Rear body of a six-rotor crop sprayer; 3,000 a year. Datum: machine centre at ground level, x right, y forward, z up, in mm.

- Two beams, 30 wide and 40 high, enter from the front at x = ±98, z = 441 and end at y = -128. Four M4 bolts each, at ±10 and ±18 about y = -105, also hold a leg socket at z = 415.
- Two side-arm stubs: hinge stations (±143, -181, 497), arms pointing 24 degrees aft of sideways, shanks 36 high. Four M3 bolts hold each; an M6 pivot bolt passes through the ear, 23 forward of the arm's axis.
- Tail-arm stub: 36 square, axis z = 477, from y = -208 to -248. Three M3 screws hold it.
- A battery, 151 x 78, drops in from above about y = -128. Its tray hangs on four M3 screws at y = -110 and -146, z = 487.
- A bar across the bay's open front: four M3 screws at x = ±90 and ±104, z = 503.
- The board of the battery's socket: two M3 screws at (±27, -181, 518).
- A shell on the rim, z = 520: six M3 screws at (±106, -105, 495), (±76, -200, 520) and (±35, -229, 520).
- A parking clip for a folded front arm on each flank: four 2.9 mm tapping screws at ±11 and ±12 about y = -93, z = 441.
- A hose fitting on each side: one 3.9 mm tapping screw, driven inward at (±128, -152, 459).
- Each rotor lifts 118 N: 61 N m at each side hinge, 46 N m at the tail hinge.
- Outdoors, sprayed with chemicals, hosed down.
- Power leads reach all three arms from the beams.

Three arm moments must reach two beams round a hole for the battery. That calls for a deep tub with many seats, so I mould it in PA6-GF30 with 3 mm walls.

The tub is a U, open toward the front, with a bay 154 mm wide. Side cores form the beam sockets, the two ears and the tail socket. Each beam sits 52 mm deep with 0.3 mm of play a side; above and below, narrow crush ribs take it up.

The tail's 46 N m would bend a plain floor, so inner walls, 2.6 mm at their free edge, run from the tail socket to the ears and the bay's walls, which lead on to the beams. The ears are cored into ribs above and below, which avoids thick lumps round the stubs.

Windows behind every socket pass the leads. A 3 mm drain stands at the low point of each side, but it empties only the well beside the bay. Behind the bay the inner walls close off pockets in which hose water would stand 12 to 17 mm deep, and 50 mm or more behind the walls to the ears. So every one of them, also between the low ribs, has its own 3 mm hole through the floor, 21 in all. Each ear has two more: one in its well, 41 mm deep, and one in the corner aft of the stub, 22 mm deep.

The ribs over each beam would hold water 12 mm deep. A hole straight down would lead it past the beam's bolts to the leads, so two 3 mm drains a side run forward through the feet of these ribs. The slot in the hose lug, under the ear's well, still keeps under half a millilitre. The shallow ribbing on top of the ears and the tail socket still holds 2 and 5 mm of water; I leave it closed, because the stubs and their leads lie beneath.

The screw holes for the tray, the bar and the parking clips, and the drains over the beams, run across the mould's pull, so they are drilled in a jig afterwards.

The part in CadQuery (millimetres):

```python
"""Rear frame."""

import cadquery as cq
from math import cos, hypot, radians, tan

WALL, RIB, DRAFT = 3, 1.8, 0.6
FIT = 0.1
SEAT_PLAY, BEAM_PLAY, CRUSH_RIB = 0.15, 0.3, 0.8  # a side, round a stub and a beam; crush ribs of that width take it up
M3_CLEAR, M4_CLEAR, M6_CLEAR = 3.4, 4.5, 6.2
PILOT_3, PILOT_4, INSERT_D, INSERT_LONG = 2.3, 3.1, 4, 6
BEAM_X, BEAM_Z, BEAM_END = 98, 441, 128
BEAM_WIDE = 30
BEAM_HIGH = 40
BEAM_TOP = BEAM_Z + BEAM_HIGH / 2
LEG_Y, LEG_BOLT = 105, (10, 18)
LEG_BOLTS = [(sx * LEG_BOLT[0], sy * LEG_BOLT[1]) for sx in (-1, 1) for sy in (-1, 1)]
SOCKET_TOP, SOCKET_RIBS = BEAM_TOP + 4, BEAM_TOP + 16
BODY_HALF, GAP_HALF, KNEE_Y, KEEL_Z = 117, 76, 172, 415
REAR_RIM = 520
REAR_PLAN = [(BODY_HALF, -GAP_HALF), (BODY_HALF, -KNEE_Y), (105, -207), (60, -216), (50, -239), (0, -246)]
REAR_LEANS = [DRAFT, DRAFT, DRAFT, 12, 10]
BELLY_HALF = 78
REAR_FLOOR, RAMP_Y = 450, (-134, -162)
DRAIN_D = 3
REAR_DRAIN = (98, -136)
# One in each pocket that the inner walls close off behind the bay, right half; the last runs up through the leaning tail wall
FLOOR_DRAINS = [(0, -190), (31, -196), (49, -183), (64, -177), (56, -198), (30, -214), (49, -210), (66, -208), (83, -205), (26, -225), (40.5, -224)]
BAY_HALF, BAY_BACK = 77, -170
REAR_GIRDERS = [((20, -207), (108, -198), 514), ((76, -200), (79, -215), 513), ((40, -205), (79, -171), 472), ((20, -206), (27, -171), 470)]
GIRDER = 2.6
REAR_SHELL_SCREWS = [(106, -105, 495), (76, -200, REAR_RIM), (35, -229, REAR_RIM)]
REAR_ARM_Z, END_ARM_Z = 497, 477
HINGE_X = 143
HINGE_Y = 181
SWEEP = 24
TAIL_Y = -290
PIVOT = 23
JOINT_HALF = 18
JOINT_SKIN = JOINT_HALF + WALL
END_RIBS = END_ARM_Z + JOINT_SKIN + 5
SIDE_SHANK, SHANK_FLANK, CABLE_WAY = 26, 13.5, -2
STUB_BOLTS = [(u, v) for u in (-7, -20) for v in (-13.5, 9.5)]
END_NECK = 42
END_SHANK = 82
END_SCREWS = [(-END_NECK - deep, side) for deep, side in ((13.5, -1), (32.5, -1), (23, 1))]  # along the stub; from above (-1) or below (1)
EAR_PLAN = [(10, -22), (10, 27), (3, 33), (-50, 41.2), (-30.5, -2.4), (-27.5, -39.7)]
EAR_WELL = [(-16, 22), (-16, 33.3), (-45.3, 37.8), (-34.3, 13)]
EAR_DRAINS = [(-25, 29), (-19, -26)]  # in the well, and in the corner aft of the stub
MAST_SEAT = (-9, -2)
REAR_EAR_BOTTOM = 466
COVER_SCREWS = [(MAST_SEAT[0] + u, MAST_SEAT[1]) for u in (-10, 10)]
REAR_TEE_SEAT, TEE_LUG_WIDE, TEE_PILOT = (128, -152, 459), 8, 12
CLIP_Y = 93
CLIP_Z = 441
CLIP_SCREWS = [(dy, dz) for dy in (-11, 11) for dz in (-12, 12)]
TRAY_SCREWS, TRAY_SCREW_Z = (-110, -146), 487
BAY_BAR_Z = 503
BAY_BAR_SCREWS = (-104, -90, 90, 104)
PLUG_BOARD_AT = (0, -185, 518)
PLUG_BOARD_SCREW = (27, 4)
UNDER_PLUG_BOARD = (PLUG_BOARD_SCREW[0], PLUG_BOARD_AT[1] + PLUG_BOARD_SCREW[1], PLUG_BOARD_AT[2])
FLAT = cq.Plane.named("XY")
ALONG_X = cq.Plane.named("YZ")  # sketch axes y, z
ALONG_Y = cq.Plane(origin=(0, 0, 0), xDir=(0, 0, 1), normal=(0, 1, 0))  # sketch axes z, x


def slope(angle):
    return tan(radians(angle))


def box(x0, x1, y0, y1):
    return [(x0, y0), (x1, y0), (x1, y1), (x0, y1)]


def centred(wide, long, x=0, y=0):
    return box(x - wide / 2, x + wide / 2, y - long / 2, y + long / 2)


def both_sides(half):
    """A symmetric outline or pattern from its right half."""
    return [*half, *((-p[0], *p[1:]) for p in half[::-1] if p[0])]


def inset(outline, by):
    """The outline with its sides moved inward, all by one size or each by its own."""
    sides = list(zip(outline, outline[1:] + outline[:1]))
    turn = 1 if sum(a[0] * b[1] - a[1] * b[0] for a, b in sides) > 0 else -1
    lines = []
    for (a, b), size in zip(sides, by if isinstance(by, list) else [by] * len(sides)):
        long = turn * hypot(b[0] - a[0], b[1] - a[1])
        nx, ny = (a[1] - b[1]) / long, (b[0] - a[0]) / long
        lines.append((nx, ny, nx * a[0] + ny * a[1] + size))
    return [((c * e - b * f) / (a * e - b * d), (a * f - c * d) / (a * e - b * d))
            for (a, b, c), (d, e, f) in zip(lines[-1:] + lines, lines)]


def pad(outline, z0, z1, taper=0, on=FLAT):
    """An outline extruded from z0 to z1; it narrows toward z1 by the taper."""
    if not taper:
        return cq.Workplane(on).workplane(offset=z0).polyline(outline).close().extrude(z1 - z0)
    foot = [on.toWorldCoords((x, y, z0)) for x, y in outline]
    crest = [on.toWorldCoords((x, y, z1)) for x, y in inset(outline, abs(z1 - z0) * slope(taper))]
    sides = zip(foot, foot[1:] + foot[:1], crest[1:] + crest[:1], crest)
    faces = [cq.Face.makeFromWires(cq.Wire.makePolygon(list(ring), close=True)) for ring in (foot, crest, *sides)]
    return cq.Workplane(obj=cq.Solid.makeSolid(cq.Shell.makeShell(faces)))


def window(wide, long, z0, z1, r, on, y=0):
    """A cable window with corner radius r, that narrows toward z1."""
    outline = cq.Sketch().rect(wide, long).vertices().fillet(r)
    return cq.Workplane(on).workplane(offset=z0).center(0, y).placeSketch(outline).extrude(z1 - z0, taper=1)


def posts(centres, d, z0, z1, taper=0, on=FLAT):
    """Round bosses or holes, d across at z0, that narrow toward z1 by the taper."""
    high, way = abs(z1 - z0), on.zDir * (1 if z1 > z0 else -1)
    solids = []
    for x, y in centres:
        foot = on.toWorldCoords((x, y, z0))
        if taper:
            solids.append(cq.Solid.makeCone(d / 2, d / 2 - high * slope(taper), high, foot, way))
        else:
            solids.append(cq.Solid.makeCylinder(d / 2, high, foot, way))
    return cq.Workplane().newObject(solids)


def rib(a, b, z0, z1, thick=RIB):
    """A wall from a to b, rooted at z0, and `thick` at its free edge z1."""
    side = cq.Vector(a[1] - b[1], b[0] - a[0]).normalized() * (thick / 2 + abs(z1 - z0) * slope(DRAFT))
    corners = [cq.Vector(*a) - side, cq.Vector(*b) - side, cq.Vector(*b) + side, cq.Vector(*a) + side]
    return pad([(p.x, p.y) for p in corners], z0, z1, DRAFT)


def waffle(outline, mouth, floor, xs=(), ys=(), bosses=(), boss_d=8):
    """The pockets that leave a grid of ribs at xs and ys, and bosses, inside an outline."""
    pockets = pad(outline, mouth, floor, DRAFT)
    for x in xs:
        pockets = pockets.cut(rib((x, -300), (x, 300), floor, mouth))
    for y in ys:
        pockets = pockets.cut(rib((-300, y), (300, y), floor, mouth))
    if bosses:
        pockets = pockets.cut(posts(bosses, boss_d, mouth, floor, -DRAFT))
    return pockets.solids().filter(lambda pocket: pocket.Volume() > 14 * abs(floor - mouth))


O = [(0, 0)]


def plan_at(plan, leans, z, wall=0):
    """A frame's whole outline at height z, outside or inside its wall."""
    return inset(both_sides(plan), [(REAR_RIM - z) * slope(a) + wall / cos(radians(a)) for a in [*leans, *leans[::-1], DRAFT]])


def flank_x(z):
    return BODY_HALF - (REAR_RIM - z) * slope(DRAFT)


def rear_hull(wall=0):
    """The rear frame's tub round the battery bay; with a wall, the room in it."""
    under = [(0, KEEL_Z), (RAMP_Y[0], KEEL_Z), (RAMP_Y[1], REAR_FLOOR), (-300, REAR_FLOOR), (-300, 380), (0, 380)]
    bay = inset(box(-BAY_HALF, BAY_HALF, BAY_BACK, 0), -wall + 5 * slope(DRAFT))
    sections = [cq.Wire.makePolygon([(x, y, z) for x, y in plan_at(REAR_PLAN, REAR_LEANS, z, wall)], close=True)
                for z in (KEEL_Z - 1, REAR_RIM + wall)]
    return (
        cq.Workplane(obj=cq.Solid.makeLoft(sections, True))
        .cut(pad(inset(under, -wall), -150, 150, on=ALONG_X))
        .cut(pad(bay, REAR_RIM + 5, KEEL_Z - 5, -DRAFT))
    )


def beam_block():
    """The plan of the right beam's socket."""
    return box(BELLY_HALF + 1.5, BODY_HALF - 1.5, -(GAP_HALF + 2), -(BEAM_END + 3.5))


def beam_seat():
    """What a side core takes out of a beam's socket."""
    mouth = cq.Plane(origin=(BEAM_X, 0, BEAM_Z), xDir=(1, 0, 0), normal=(0, -1, 0))
    seat = pad(inset(centred(BEAM_WIDE, BEAM_HIGH), -BEAM_PLAY), BEAM_END, GAP_HALF - 1, -DRAFT, on=mouth)
    for wide, play in ((7, SEAT_PLAY), (CRUSH_RIB, 0)):  # lands without draft, on which the bolts grip the beam, and a crush rib on each
        ramp = [(BEAM_END, play), (GAP_HALF + 7, play), (GAP_HALF + 1, play + 1.5), (BEAM_END, play + 1.5)]
        for x in (BEAM_X - LEG_BOLT[0], BEAM_X + LEG_BOLT[0]):
            for side in (-1, 1):
                land = [(-y, BEAM_Z + side * (BEAM_HIGH / 2 + z)) for y, z in ramp]
                seat = seat.cut(pad(land, x - wide / 2, x + wide / 2, on=ALONG_X))
    return seat.union(window(24, 28, BEAM_END - 1, BEAM_END + 4, 3, mouth, y=3.5))


def beam_coring():
    """Seat, bolt holes and the pockets between the ribs of a beam's socket."""
    centres = [(BEAM_X + x, -LEG_Y + y) for x, y in LEG_BOLTS]
    bolts = posts(centres, M4_CLEAR, KEEL_Z, SOCKET_TOP)
    ribs = [-(LEG_Y + y) for y in (-10, 0, 10)]
    above = waffle(inset(beam_block(), [2.7, 2.2, 2.7, 2.7]), SOCKET_RIBS, SOCKET_TOP, [BEAM_X], ribs)
    below = waffle(centred(33.4, 51, BEAM_X - 1, -LEG_Y), KEEL_Z, KEEL_Z + 3, [BEAM_X - LEG_BOLT[0], BEAM_X + LEG_BOLT[0]], ribs[1:2], centres, 8.4)
    return [beam_seat(), bolts, above, below]


def ear(bottom, top):
    """A side hinge's ear in the joint's coordinates, z up: well, bolt and screw holes, ribs above and below."""
    skin = JOINT_SKIN
    field = [(7.5, -19.5), (7.5, 25.8), (2, 30.6), (-43.5, 37.6), (-25.5, -2.4), (-23, -34.5)]
    part = (
        pad(EAR_PLAN, top, bottom, DRAFT)
        .cut(waffle(inset(field, [0.6, 0.6, 0.6, -1.5, -1, 0.6]), bottom, -skin, [-13.5], [-19.5, -7.5, 3.5, 15]))
        .cut(waffle(field, top, skin, [-13.5], [-19.5, -7.5, 3.5, 15], COVER_SCREWS, 7))
        .cut(pad(EAR_WELL, skin + 6, -JOINT_HALF, DRAFT))
    )
    for side in (1, -1):
        part = part.cut(pad([(2.5, -20.5), (-25.2, -20.5), (-24.1, -34.8), (2.5, -22.9)], side * (skin + 20), side * 1.25, DRAFT))
    for side in (1, -1):  # flats that keep the pivot's nut from turning
        part = part.union(pad(box(-2.5, 2.5, PIVOT + side * 5.1, PIVOT + side * 8.5), 1 - skin, -skin - 3, 1))
    return (
        part.cut(posts(COVER_SCREWS, PILOT_3, top, top - 7.5))
        .cut(posts(STUB_BOLTS, M3_CLEAR, -skin, skin))
        .cut(posts(EAR_DRAINS, DRAIN_D, 2, -skin - 1))
        .cut(posts([(0, PIVOT)], M6_CLEAR, -skin, skin))
    )


def ear_socket(reach=25):
    """What the side core takes out of an ear: the stub's seat, the knuckle's room and the cable window."""
    out = cq.Plane(origin=(-SIDE_SHANK, CABLE_WAY, 0), xDir=(0, 0, 1), normal=(1, slope(SWEEP), 0))  # square to the body's flank
    near, far, knuckle = SHANK_FLANK + FIT, -JOINT_HALF - FIT, -13
    plan = [(-SIDE_SHANK, far), (11, far), (11 + reach, far + reach * slope(SWEEP)), (reach, 45 + (reach - knuckle) * slope(SWEEP)), (knuckle, 45),
            (knuckle, near + (SIDE_SHANK + knuckle) * slope(SWEEP + 1)), (-SIDE_SHANK, near)]
    return (
        pad(plan, -30, 30)
        .intersect(pad(both_sides([(JOINT_HALF - FIT + SEAT_PLAY + x * slope(DRAFT), x) for x in (-40, 200)]), -40, 200, on=ALONG_Y))
        .union(window(34.6, 24.6, 6, -14, 1.5, out))
    )


def at_ear(shape):
    """A shape in the joint's coordinates, brought to the right rear ear."""
    return shape.rotate((0, 0, 0), (0, 0, 1), -SWEEP).translate((HINGE_X, -HINGE_Y, REAR_ARM_Z))


def end_block():
    """The plan of the socket for the tail stub."""
    return box(-JOINT_SKIN - 1, JOINT_SKIN + 1, TAIL_Y + END_SHANK + WALL + 0.6, TAIL_Y + END_NECK - 0.5)


def end_seat():
    """What a side core takes out of that socket: the shoulder's face, the seat and the cable window."""
    axis = cq.Plane(origin=(0, TAIL_Y, END_ARM_Z), xDir=(1, 0, 0), normal=(0, -1, 0))
    return (
        pad(inset(centred(2 * JOINT_HALF, 2 * JOINT_HALF), -SEAT_PLAY), -END_NECK, -END_SHANK - 0.3, DRAFT, on=axis)
        .union(pad(box(-JOINT_SKIN - 2, JOINT_SKIN + 2, -45, JOINT_HALF + 1.5), -END_NECK, 0, -1, on=axis))
        .union(window(24, 24, -END_SHANK + 1, -END_SHANK - 4, 4, axis))
    )


def end_coring(bottom, ribs_from):
    ribs = [TAIL_Y + END_NECK + y for y in (18.5, 27.5)]
    screws = [posts([(0, TAIL_Y - u)], M3_CLEAR, END_ARM_Z, END_ARM_Z - side * JOINT_SKIN) for u, side in END_SCREWS]
    field = both_sides([(x, TAIL_Y + y) for x, y in ((19, END_SHANK + 0.5), (19, ribs_from + 2.5), (0, ribs_from))])
    above = waffle(field, END_RIBS, END_ARM_Z + JOINT_SKIN, [-7, 7], ribs)
    below = waffle(inset(end_block(), 3.4), bottom, END_ARM_Z - JOINT_SKIN, [-7, 7], ribs)
    return [end_seat(), *screws, above, below]


def insert_boss(x, y, top, foot, cored=False):
    """A boss for an M3 heat-set insert; a tall one stands on a wider foot."""
    boss = posts([(x, y)], 7.6, top, foot, -DRAFT)
    if cored:
        boss = boss.union(posts([(x, y)], 10.4, top - 9, foot, -DRAFT))
    return boss


def insert_bore(x, y, top, cored_from=None, cored_to=None):
    """That boss's hole; a tall one is cored from below, or on down from the hole."""
    bore = posts([(x, y)], INSERT_D, top, top - INSERT_LONG - 1)
    if cored_from:
        bore = bore.union(posts([(x, y)], 6, top - 12, cored_from, -DRAFT))
    if cored_to:
        bore = bore.union(posts([(x, y)], 3.8, top, cored_to, DRAFT))
    return bore


def clip_screws():
    """Where a parking clip's screws enter the frame's flank, as (y, z)."""
    return [(-CLIP_Y + dy, CLIP_Z + dz) for dy, dz in CLIP_SCREWS]


def flank_holes():
    """Holes that are drilled in the frame after moulding, as (mouth, direction, diameter, depth)."""
    drilled = [((side * flank_x(z), y, z), (-side, 0, 0), PILOT_3, 5) for side in (1, -1) for y, z in clip_screws()]
    drilled += [((side * (BAY_HALF + 0.3), y, TRAY_SCREW_Z), (side, 0, 0), M3_CLEAR, 5) for side in (1, -1) for y in TRAY_SCREWS]
    drilled += [((x, -GAP_HALF - 0.2, BAY_BAR_Z), (0, -1, 0), M3_CLEAR, 5) for x in BAY_BAR_SCREWS]
    # drains through the feet of the ribs over the beams
    drilled += [((side * (BEAM_X + x), -GAP_HALF - 0.2, SOCKET_TOP + 1.7), (0, -1, 0), DRAIN_D, 45) for side in (1, -1) for x in (-3, 3)]
    return drilled


def rear_ribs():
    ribs = pad(end_block(), REAR_FLOOR, END_RIBS, DRAFT)
    for a, b, top in (((20, -221), (62, -221), 508), ((35, -221), (35, -250), 508), ((38, -168), (38, -221), 458),
                      ((60, -168), (60, -219), 458)):
        ribs = ribs.union(rib(a, b, KEEL_Z + 10, top, 1.5))
    for a, b, top in REAR_GIRDERS:
        ribs = ribs.union(rib(a, b, REAR_FLOOR, top, GIRDER))
    return ribs.union(insert_boss(*REAR_SHELL_SCREWS[2], REAR_FLOOR, True)).intersect(rear_hull(WALL / 2))


def moulded_rear_frame():
    on_socket, in_well, on_tail = REAR_SHELL_SCREWS
    x, y, z = REAR_TEE_SEAT
    frame = (
        rear_hull()
        .union(pad(end_block(), END_RIBS - 3, REAR_FLOOR, DRAFT))
        .union(at_ear(ear(REAR_EAR_BOTTOM - REAR_ARM_Z, REAR_RIM - REAR_ARM_Z)))
        .union(pad(box(BODY_HALF - 2, x - FIT, y - TEE_LUG_WIDE / 2, y + TEE_LUG_WIDE / 2), z - 5, REAR_ARM_Z - JOINT_SKIN + 1, -DRAFT))  # lug for the hose tee
        .cut(pad(box(BODY_HALF + 0.5, x - WALL, y - 1.6, y + 1.6), REAR_ARM_Z - JOINT_HALF, z + 4.5, DRAFT))
        .cut(posts([(y, z)], PILOT_4 + 0.2, x, x - TEE_PILOT, 1, ALONG_X))
        .cut(rear_hull(WALL))
        .union(pad(beam_block(), KEEL_Z + 1, SOCKET_RIBS, DRAFT))
        .union(rear_ribs())
        .cut(posts([REAR_DRAIN], DRAIN_D, KEEL_Z, KEEL_Z + 11, 1))
        .cut(posts(FLOOR_DRAINS, DRAIN_D, REAR_FLOOR - 1, REAR_FLOOR + 25, 1))
    )
    for core in [at_ear(ear_socket()), *beam_coring(), *end_coring(REAR_FLOOR, END_NECK + 9)]:
        frame = frame.cut(core)
    frame = frame.union(insert_boss(*on_socket, SOCKET_TOP - 1))
    for at in (in_well, UNDER_PLUG_BOARD):
        frame = frame.union(insert_boss(*at, REAR_FLOOR + 1, True))
    frame = frame.cut(insert_bore(*on_socket, cored_to=SOCKET_TOP))
    for at in (in_well, on_tail, UNDER_PLUG_BOARD):
        frame = frame.cut(insert_bore(*at, REAR_FLOOR))
    right_half = frame.intersect(pad(box(0, 200, -300, 0), 400, 540))
    return right_half.mirror("YZ", union=True)


drills = cq.Workplane()
for mouth, way, d, deep in flank_holes():
    drills.add(posts(O, d, -1, deep, on=cq.Plane(origin=mouth, normal=way)))

result = moulded_rear_frame().cut(drills)
```
